One bearing for all the slow joints of a floor robot: lifting links, hood hinge, gas spring and bumper slides, 24 in each machine and 7,200 a year.

At each joint a 5 mm metal plate moves on the bearing. Its hole is reamed to 10 mm, or is a slot 10.3 mm wide on the bumper. An M6 screw passes through and must be fully tightened against a fixed face without stopping the plate. The frames are welded, so the plate may sit 0.5 mm off to either side. Motion is slow, up to 50° (at the gas spring's upper eye) or 25 mm at a time. The worst load comes when the squeegee snags at the drive's rated force: about 4 kN along one link. Dirty water and detergent reach most joints, and nobody greases them.

The snag load picks the material. Over a 5 mm plate it presses with 4,000 / (9.94 x 5) = 80 MPa. A plastic bush would be crushed or creep, while phosphor bronze bears it, resists water and runs on steel without grease at these speeds.

The screw must not become the pivot, so the bush is a clamped spacer. Its barrel is 6 mm long for a 5 mm plate. When the screw is tight the bush stands still, and the plate keeps 1 mm of end play, the 0.5 mm to each side that welding needs. The barrel is 9.94 mm in diameter, for 0.06 mm of play in the reamed hole.

A flange 16 mm across and 2 mm thick keeps the plate on and spreads the screw's clamping. The bore is 6.2 mm. At 7,200 a year it should fall off a bar lathe complete, so everything is turned from one side, parted off and faced.

The part in build123d (millimetres):

```python
"""Pivot bush."""

import math
from build123d import *

Z = Vector(0, 0, 1)
MEDIUM = 5
PIVOT, PIVOT_PLAY, PIVOT_FLANGE = 10, 0.5, 2  # bushes of all links, with end play for the welding


def sin(a):
    return math.sin(math.radians(a))


def cos(a):
    return math.cos(math.radians(a))


def tan(a):
    return math.tan(math.radians(a))


def shrunk(points, inset):
    """The corners of an outline that lies inset inside the given one."""
    at = [Vector(p[0], p[1]) for p in points]
    hand = math.copysign(1, sum(a.cross(b).Z for a, b in zip(at, at[1:] + at[:1])))
    out = []
    for k, p in enumerate(points):
        a, b = (at[k] - at[k - 1]).normalized(), (at[(k + 1) % len(at)] - at[k]).normalized()
        moved = at[k] + Z.cross(a + b) * (hand * inset / (1 + a.dot(b)))
        r = p[2] if len(p) > 2 else 0
        out.append((moved.X, moved.Y, r and max(r - math.copysign(1, hand * a.cross(b).Z) * inset, 0)))
    return out


def outline(points, inset=0):
    """A face of lines and corner arcs."""
    points = shrunk(points, inset)
    at, bends = [Vector(p[0], p[1]) for p in points], []
    for k, (_, _, r) in enumerate(points):
        a, b = (at[k - 1] - at[k]).normalized(), (at[(k + 1) % len(at)] - at[k]).normalized()
        half = a.get_angle(b) / 2
        bends.append((at[k] + a * (r / tan(half)), at[k] + (a + b).normalized() * (r / sin(half) - r), at[k] + b * (r / tan(half))) if r else (at[k],))
    edges = []
    for bend, following in zip(bends, bends[1:] + bends[:1]):
        if len(bend) == 3:
            edges.append(Edge.make_three_point_arc(*bend))
        if (following[0] - bend[-1]).length > 1e-5:
            edges.append(Edge.make_line(bend[-1], following[0]))
    return Face(Wire(edges))


def spun(profile, angle=360):
    """An outline (r, z) turned about the z axis; a sector lies evenly about +y."""
    start = Plane((0, 0, 0), x_dir=(cos(90 - angle / 2), sin(90 - angle / 2), 0), z_dir=(cos(angle / 2), -sin(angle / 2), 0)) if angle < 360 else Plane.XZ
    return Solid.revolve(start * outline(profile), angle, Axis.Z)


BUSH_LONG = MEDIUM + 2 * PIVOT_PLAY

r, flange, top = (PIVOT - 0.06) / 2, 8, BUSH_LONG + PIVOT_FLANGE
with BuildPart() as bush:
    add(spun([(3.1, 0), (r - 0.3, 0), (r, 0.3), (r, BUSH_LONG), (flange, BUSH_LONG), (flange, top), (3.1, top)]))

result = bush.part
```
